- Carries the holding brake below the belt of a knee drive, centred on the ball screw.
- Datum: screw axis, z up from the brake's mounting face; y back, mm.
- Brake: 44 across, hangs below; pilot 24 × 2, three M3 on a 36 circle at −90°, 30° and 150°.
- Drive housing: four 5.96 posts at x ±18, y 18 and −34. Their ends stand at z 2, with M3 threads.
- The large pulley turns above z 4.5.
- The motor pulley's hub, 14 across, passes this level at y −39.3 and shifts ±1.
- Two motor screws at (±16.5, −22.8) must be reached from below.
- Torque: 1.8 Nm. Frame cheeks 47 apart.
- Ten a year, swapped without realignment.

Four posts in four tight holes would fight over small errors in spacing. So one post fits a round 6 mm seat and places the plate. A second, 52 mm away, fits a slot 6 mm wide and 6.4 mm long and stops it turning. The other two stand in 6.4 mm seats and only support it. The torque puts just 1.8 / 0.052 = 35 N on the locating posts.

The plate is milled from 7075-T6, with the pilot bore and the post seats in one set-up, since their relation centres the brake. It measures 45 × 61 mm.

At 3.5 mm thick it stays 1 mm under the pulley. The brake's screws are countersunk for the same reason. Seats 1.5 mm deep leave 2 mm under each post for its screw.

A 20 mm scallop clears the motor pulley's hub through its travel, and two 5 mm holes let a key reach the motor's screws.

CAD program (CadQuery, mm):

```python
"""Brake plate. Sits on the drive housing's posts: one places it in a round seat, one clocks it in a slot, and two only bear on it. A key reaches the motor's rear screws through it. Here the brake's mounting face lies at z = -28, not at 0."""

import math
import cadquery as cq

SIDES = (-1, 1)  # the wearer's sides, as the sign of x
CLEAR = {2.5: 2.9, 3: 3.4, 4: 4.5, 5: 5.5, 6: 6.6}
SINK = 2.24  # ISO 10642 head, in diameters
LEAD_IN = 0.4
HOUSING = (45, 34)
HOUSING_R = 4.5
BELT_PITCH = 3
BELT_TEETH = 57
SMALL_TEETH = 20
LARGE_TEETH = 40
PULLEY_HUB_D = 14
BRAKE_Z = -28
BRAKE_PILOT = (24, 2)
BRAKE_PCD = 36
BRAKE_PLATE_T = 3.5
POST_X = 18
POST_Y = (18, -34)
POST_D = 6
POST_SEAT = 1.5
KEY_HOLE_D = 5
POST_ROOM = 0.4  # added to a post's seat wherever it doesn't locate the brake plate
_span = BELT_PITCH * (BELT_TEETH - (SMALL_TEETH + LARGE_TEETH) / 2)
MOTOR_Y = -(_span + math.sqrt(_span**2 - 2 * (BELT_PITCH * (LARGE_TEETH - SMALL_TEETH) / math.pi) ** 2)) / 4
MOTOR_HOLES = 33

POSTS = [(side * POST_X, y) for side in SIDES for y in POST_Y]
KEY_HOLES = [(side * MOTOR_HOLES / 2, MOTOR_Y + MOTOR_HOLES / 2) for side in SIDES]
SCALLOP_D = PULLEY_HUB_D + 6

top, (placing, clocking, *bearing) = BRAKE_Z + BRAKE_PLATE_T, POSTS
plate = (
    cq.Workplane("XY", origin=(0, sum(POST_Y) / 2, BRAKE_Z))
    .rect(HOUSING[0], POST_Y[0] - POST_Y[1] + 2 * HOUSING_R)
    .extrude(BRAKE_PLATE_T)
    .edges("|Z")
    .fillet(HOUSING_R)
)
plate = (
    plate.faces(">Z")
    .workplane(origin=(0, 0, top))
    .pushPoints([(0, MOTOR_Y)])
    .hole(SCALLOP_D)
    .pushPoints(POSTS)
    .hole(CLEAR[3])
    .pushPoints(KEY_HOLES)
    .hole(KEY_HOLE_D)
    .pushPoints([placing])
    .circle(POST_D / 2)
    .cutBlind(-POST_SEAT)
    .pushPoints([clocking])
    .slot2D(POST_D + POST_ROOM, POST_D, 90)
    .cutBlind(-POST_SEAT)
    .pushPoints(bearing)
    .circle((POST_D + POST_ROOM) / 2)
    .cutBlind(-POST_SEAT)
    .polarArray(BRAKE_PCD / 2, -90, 360, 3)
    .cskHole(CLEAR[3], SINK * 3, 90)
    .pushPoints([(0, 0)])
    .hole(BRAKE_PILOT[0])
)
# the pilot has the largest radius on the mounting face
plate = plate.faces("<Z").edges(cq.selectors.RadiusNthSelector(-1)).chamfer(LEAD_IN)

result = plate
```
